Two of these blades make a folding propeller that turns anticlockwise, seen from above, at up to 7,400 rpm and must lift 22 N for 0.46 N·m. Each swings freely on an upright post of 5.95 mm diameter, 22.5 mm from the motor's axis, in a space 6.4 mm high that also holds a 0.8 mm washer below and a 0.6 mm spring washer above. The next propeller's axis is 425 mm away, so the tip may reach at most 185 mm from the post. With three such propellers on each drone, 720 blades are needed a year, for outdoor use.

At 720 a year a twisted, tapering blade pays for a mould, and glass-filled nylon gives it stiffness and toughness.

The root is a round eye, 15 mm across and 5 mm thick, which fills the space between the washers and looks the same at every fold angle. Its 6.2 mm hole turns freely on the post. Spin loads it most: about 10 g centred 90 mm from the axis gives 0.010 x 0.09 x 775² = 540 N. Over the net section of (15 - 6.2) x 5 = 44 mm² that is 12 MPa.

The tip is 168 mm from the post, so two neighbouring propellers stay 44 mm apart. The chord grows to 33 mm near the root and tapers to 9.3 mm. The pitch angle falls from 19° to 6.5°, so every station from 36 mm out advances about 130 mm a turn. Thickness runs from 4.4 to 1.3 mm.

The part in CadQuery (millimetres):

```python
"""Anticlockwise blade."""

import math
import cadquery as cq

ROOT_D = 15
ROOT_T = 5
PIVOT_HOLE = 6.2
BLADE_LAND, BLADE_STEP = 0.8, 12
BLADE_ROWS = [(13, 6.5, 0, 4.4), (15, 7, 4, 4), (25, 9.5, 15, 3.5), (33, 12, 19, 3.2), (32.5, 12, 17, 3.1),
              (30, 11.3, 14.5, 2.9), (27.7, 10.5, 12.5, 2.7), (25.4, 9.7, 11, 2.5), (23.1, 8.9, 10, 2.3),
              (20.8, 8.1, 9, 2.1), (18.5, 7.3, 8.5, 1.9), (16.2, 6.5, 8, 1.8), (13.9, 5.7, 7.5, 1.6),
              (11.6, 4.9, 7, 1.5), (9.3, 4.1, 6.5, 1.3)]


def sin(a):
    return math.sin(math.radians(a))


def cos(a):
    return math.cos(math.radians(a))


def blade_line(k, side):
    """Points of row k from leading to trailing edge: the back (side 1), the face (-1) or the camber line (0)."""
    chord, lead, pitch, thick = BLADE_ROWS[k]
    camber = 0.035 * chord * min(k / 2, 1)
    points = []
    for u in (0, 0.06, 0.16, 0.3, 0.5, 0.75, 1):
        belly = math.sin(math.pi * u ** 0.6)
        ahead = lead - u * chord
        rise = 4 * camber * u * (1 - u) + side * (BLADE_LAND + (thick - BLADE_LAND) * belly) / 2
        points.append((ahead * cos(pitch), ahead * sin(pitch) + rise))
    return points


sections = []
for k in range(len(BLADE_ROWS)):
    back, face = blade_line(k, 1), blade_line(k, -1)
    section = (
        cq.Workplane("YZ", origin=(k * BLADE_STEP, 0, 0))
        .spline(back)
        .lineTo(*face[-1])
        .spline(face[-2::-1], includeCurrent=True)
        .close()
    )
    sections.append(section.val())

blade = (
    cq.Workplane(obj=cq.Solid.makeLoft(sections))
    .union(cq.Workplane("XY").cylinder(ROOT_T, ROOT_D / 2))
    .cut(cq.Workplane("XY").cylinder(ROOT_T, PIVOT_HOLE / 2))
)

result = blade
```
